- Holds an underwater lamp on a round frame tube and lets the crew set its angle.
- Lamp: two flats 84 mm apart, with an M8 thread in each on the pivot axis. Its body reaches 20 mm behind the pivot and 42 mm to each side of it. A plug on its back reaches 47 mm behind the pivot. Its cable leaves sideways through a stiff tail, 39 mm behind the pivot; the tail ends 32 mm from the lamp's axis and is 10 mm thick there.
- Tube: 50 mm on some mounts and 55 mm on others. The pivot axis is parallel to it. On the 55 mm tubes the lamp points straight out from the bracket; on the 50 mm tubes it is turned 87° from that.
- Two steel bands, 12 mm wide, go round the tube and hold the bracket. The same part must suit both tubes.
- Load: the vehicle's full thrust of 1,270 N, straight back through the lamp.
- Sea water to 1,000 m; knocks on deck.
- 48 a year.

A U of 3 mm stainless sheet does this job: laser-cut flat, then both legs are bent up with a 4 mm inside radius. The legs stand 84 mm apart and fit the lamp's flats. M8 screws in 9 mm holes clamp the lamp at the angle chosen.

The pivot is 50 mm from the back's inner face. As the lamp turns, its rear corner sweeps a radius of √(20² + 42²) = 46.5 mm and passes. Pointing straight out, the plug clears the back by 3 mm. The end of its tail sweeps √(44² + 32²) = 54.4 mm, though, and strikes the back once the lamp is turned 13° towards the tail's side. So fit the plug with its tail square to the pivot axis, pointing away from the side that the lamp is turned to.

The legs are 80 mm wide at the root and taper to a 15 mm nose radius. Beside the holes, two legs have at least 2 × 21 × 3 = 126 mm² of metal, so 1,270 N gives 10 MPa at most there. The bends carry more: each leg's 635 N stands 5.5 mm outside the flat that bears on the tube. If only 30 mm of the width takes that, it gives 635 × 5.5 / (30 × 3² / 6) = 78 MPa, well under the 205 MPa at which 316 yields.

That is for a lamp that points straight out. Turned 87°, as on the 50 mm tubes, it takes the thrust 78 mm from the tube's axis: 1,270 × 0.078 = 99 N·m turns the yoke round the tube, and only the bands' friction resists. That can't be relied on, so the designer of those mounts is asked to clamp the yoke 87° further round the tube, towards where the lamp points. Once that is done, the lamp keeps its aim but points straight out from the bracket, with its pivot 78 mm in front of the tube, and the thrust passes through the tube's axis and has no arm to turn the yoke. The same designer is asked to set the plug's tail square to the pivot axis there: along that axis it would end 10 mm from a leg, too close for the cable to bend away. Neither setting changes the yoke's shape.

Four slots, 14 × 4 mm, take the bands. They lie 24 to 28 mm from the middle, close to the radius of either tube, so each band leaves the tube almost square to the plate. Passivated 316 needs no coat that the bands could rub off.

The part in CadQuery (millimetres):

```python
"""Lamp yoke. Back on z = 0, legs up at both ends of X."""

import math
import cadquery as cq

SIDES = (-1, 1)
CLEAR = {3: 3.4, 4: 4.5, 5: 5.5, 6: 6.6, 8: 9, 10: 11, 12: 13, 20: 21}
BAND_W = 12
LAMP_FLATS = 84
YOKE_W, YOKE_T, YOKE_BEND_R, YOKE_REACH, YOKE_NOSE, YOKE_BANDS, YOKE_STRIP = 80, 3, 4, 50, 15, 19, 24


def four(x, y):
    return [(i * x, j * y) for i in SIDES for j in SIDES]


YOKE_SLOTS = four(YOKE_BANDS, YOKE_STRIP + 2)
YOKE_SLOT = (BAND_W + 2, 4)

half, outer = LAMP_FLATS / 2, YOKE_BEND_R + YOKE_T
pivot, shoulder = YOKE_T + YOKE_REACH, outer + 14

# where the sloping edge of a leg runs into its round nose
drop = pivot - shoulder
angle = math.acos(YOKE_NOSE / math.hypot(YOKE_W / 2, drop)) - math.atan2(drop, YOKE_W / 2)
nose_y, nose_z = YOKE_NOSE * math.cos(angle), pivot + YOKE_NOSE * math.sin(angle)

inside = (
    cq.Workplane("XY", origin=(0, 0, YOKE_T))
    .box(2 * half, 2 * YOKE_W, YOKE_W, centered=(True, True, False))
    .edges("|Y and <Z")
    .fillet(YOKE_BEND_R)
)
leg = (
    cq.Workplane("YZ")
    .moveTo(-YOKE_W / 2, 0)
    .lineTo(YOKE_W / 2, 0)
    .lineTo(YOKE_W / 2, shoulder)
    .lineTo(nose_y, nose_z)
    .threePointArc((0, pivot + YOKE_NOSE), (-nose_y, nose_z))
    .lineTo(-YOKE_W / 2, shoulder)
    .close()
    .extrude(LAMP_FLATS, both=True)
)
slots = cq.Workplane("XY").pushPoints(YOKE_SLOTS).rect(*YOKE_SLOT).extrude(YOKE_T, both=True)
pivot_hole = cq.Workplane("YZ", origin=(0, 0, pivot)).circle(CLEAR[8] / 2).extrude(LAMP_FLATS, both=True)

yoke = (
    cq.Workplane("XY")
    .box(2 * (half + YOKE_T), YOKE_W, YOKE_W, centered=(True, True, False))
    .edges("|Y and <Z")
    .fillet(outer)
    .cut(inside)
    .intersect(leg)
    .cut(slots)
    .cut(pivot_hole)
)

result = yoke
```
